First gear on the motor of a low-cost cleaning robot. It turns the drive through a right angle. Datum: the point where the two axes cross, with distances in mm along the motor's axis.

1. Mating gear: straight bevel, 38 teeth, module 0.5, shift −0.3, face 2.5. The ratio is 38 to 12.
2. Motor shaft: plain steel, 2.0 across. Its end is at 6, and the motor's front boss begins at 13.4.
3. The line pushes the part on with a hand press against a 0.8 thick shim laid on that boss. That alone must set the tooth contact.
4. Torque 0.7 mN·m at 10,000 rpm, 3.6 mN·m stalled.
5. It should be quiet, with grease and no upkeep.
6. Yearly need: 100,000.

Noise at 10,000 rpm matters more here than strength. Even stalled, the teeth carry only about 3.6 / 2.6 = 1.4 N. Acetal is quiet, needs little grease and moulds accurately.

The pinion has 12 straight bevel teeth, module 0.5, with a 2.5 mm face. A shift of +0.3 matches the mate's −0.3 and strengthens the roots of so small a gear.

Behind the teeth a hub 4.6 mm across runs back to 12.6 mm. That is exactly the shim's face, so pressing the part home sets the mesh and leaves 0.8 mm free before the boss. The hub also lengthens the grip on the plain shaft to more than 5 mm. The bore is 1.97 mm, which is 1.5% tight, and goes right through, as the shaft's end stands a little beyond the teeth.

The mould parts behind the teeth. The gate is on the hub's end, so its mark has to be trimmed flush before pressing.

The part in build123d (millimetres):

```python
"""Motor pinion. It is pressed down to a shim on the motor's boss, with the shaft's rear end backed."""

import math
from build123d import *

HEIGHT = 54  # sole to top
DRAFT, PIN_DRAFT = 0.7, 0.6
SHUT_DRAFT = 3  # of edges along which a mould's halves shut on each other
GEAR_TIGHT = 0.015  # press fits in acetal and PA6, as a share of the diameter
MODULE = 0.5
PINION = 12
WHEEL = 38
SHIFT = 0.3
BACKLASH = 0.06
FIRST_FACE = 2.5
MOTOR_PINION_BACK, MOTOR_PINION_END = 10, 12.6
MOTOR_SHAFT_D = 2
SLOPE, PIN_SLOPE, SHUT_SLOPE = (math.tan(math.radians(angle)) for angle in (DRAFT, PIN_DRAFT, SHUT_DRAFT))


def outline(*corners):
    """A polygon through (x, y) or (x, y, corner radius)."""
    with BuildSketch() as shape:
        Polygon(*[c[:2] for c in corners], align=None)
        for x, y, *radius in corners:
            if radius:
                fillet(shape.vertices().sort_by_distance((x, y, 0))[0], radius[0])
    return shape.sketch


def turned(*corners):
    """The revolve about z of an outline in (r, z)."""
    with BuildPart() as body:
        revolve(Plane.XZ * outline(*corners), Axis.Z)
    return body.part


def post(d, root, tip, lead=0.3):
    """A drafted boss or peg, d across at its chamfered tip."""
    way = math.copysign(lead, tip - root)
    return turned((0, root), (d / 2 + SLOPE * abs(tip - root), root), (d / 2, tip - way), (d / 2 - lead, tip), (0, tip))


def bore(d, mouth, end, lead=0.3):
    """A pin hole with a lead-in at its mouth."""
    way = math.copysign(lead, end - mouth)
    return turned((0, mouth), (d / 2 + lead, mouth), (d / 2, mouth + way), (d / 2, end), (0, end))


def pressed(d):
    """The bore that grips a shaft of diameter d."""
    return d - round(GEAR_TIGHT * d, 2)


def polar(radius, angle):
    return radius * math.cos(angle), radius * math.sin(angle)


def flank(module, teeth, shift, beyond=0.0):
    """(radius, half angle of the tooth) at the root, and at the start, middle and tip of a 20 degree involute."""
    pressure, pitch = math.radians(20), module * teeth / 2
    base, root, tip = pitch * math.cos(pressure), pitch - (1.25 - shift) * module, pitch + (1 + shift + beyond) * module
    involute = lambda angle: math.tan(angle) - angle
    at_base = (module * (math.pi / 2 + 2 * shift * math.tan(pressure)) - BACKLASH) / (2 * pitch) + involute(pressure)
    half = lambda radius: at_base - involute(math.acos(min(base / radius, 1)))
    start = max(base, root)
    return [(radius, half(radius)) for radius in (root, start, 0.55 * start + 0.45 * tip, tip)]


def bevel(module, teeth, mate, shift, face, back):
    """A straight bevel gear with its apex at the origin, its back at z = back and a tooth on +x."""
    cone = math.atan2(teeth, mate)
    distance, virtual = module * math.hypot(teeth, mate) / 2, teeth / math.cos(cone)
    along, out = Vector(math.sin(cone), 0, math.cos(cone)), Vector(math.cos(cone), 0, -math.sin(cone))
    toe = 1 - face / distance
    heel_tip, heel_root = (along * distance + out * module * (depth + shift) for depth in (1, -1.45))
    points = flank(module, virtual, shift, beyond=0.15)

    def gap(size):
        def at(point, side):
            u, v = polar(point[0], side * (math.pi / virtual - point[1]))
            return (along * distance + out * (u - module * virtual / 2) + Vector(0, v, 0)) * size

        root, start, middle, tip = points
        peak = at((tip[0] + module / 2, math.pi / virtual), 1)
        edges = [Edge.make_line(at(root, -1), at(root, 1)), Edge.make_line(at(tip, -1), peak), Edge.make_line(peak, at(tip, 1))]
        for side in (-1, 1):
            edges.append(Edge.make_three_point_arc(at(start, side), at(middle, side), at(tip, side)))
            if start[0] > root[0]:
                edges.append(Edge.make_line(at(root, side), at(start, side)))
        return Wire(edges)

    with BuildPart() as gear:
        add(turned((0, toe * heel_root.Z), (toe * heel_root.X, toe * heel_root.Z), (toe * heel_tip.X, toe * heel_tip.Z), (heel_tip.X, heel_tip.Z), (heel_tip.X, back), (0, back)))
        with PolarLocations(0, teeth, 180 / teeth):
            add(Solid.make_loft([gap(toe - 0.05), gap(1.2)], ruled=True), mode=Mode.SUBTRACT)
    return gear.part


ON_ITS_BACK = Location((0, 0, HEIGHT), (0, 180, 0))


def at(x=0.0, y=0.0, z=0.0, angle=0.0):
    return ON_ITS_BACK * Location((x, y, z), (0, 0, angle))


with BuildPart() as pinion:
    add(bevel(MODULE, PINION, WHEEL, SHIFT, FIRST_FACE, MOTOR_PINION_BACK))
    add(post(4.6, MOTOR_PINION_BACK - 0.1, MOTOR_PINION_END))
    add(bore(pressed(MOTOR_SHAFT_D), MOTOR_PINION_END, 0), mode=Mode.SUBTRACT)

result = pinion.part
```
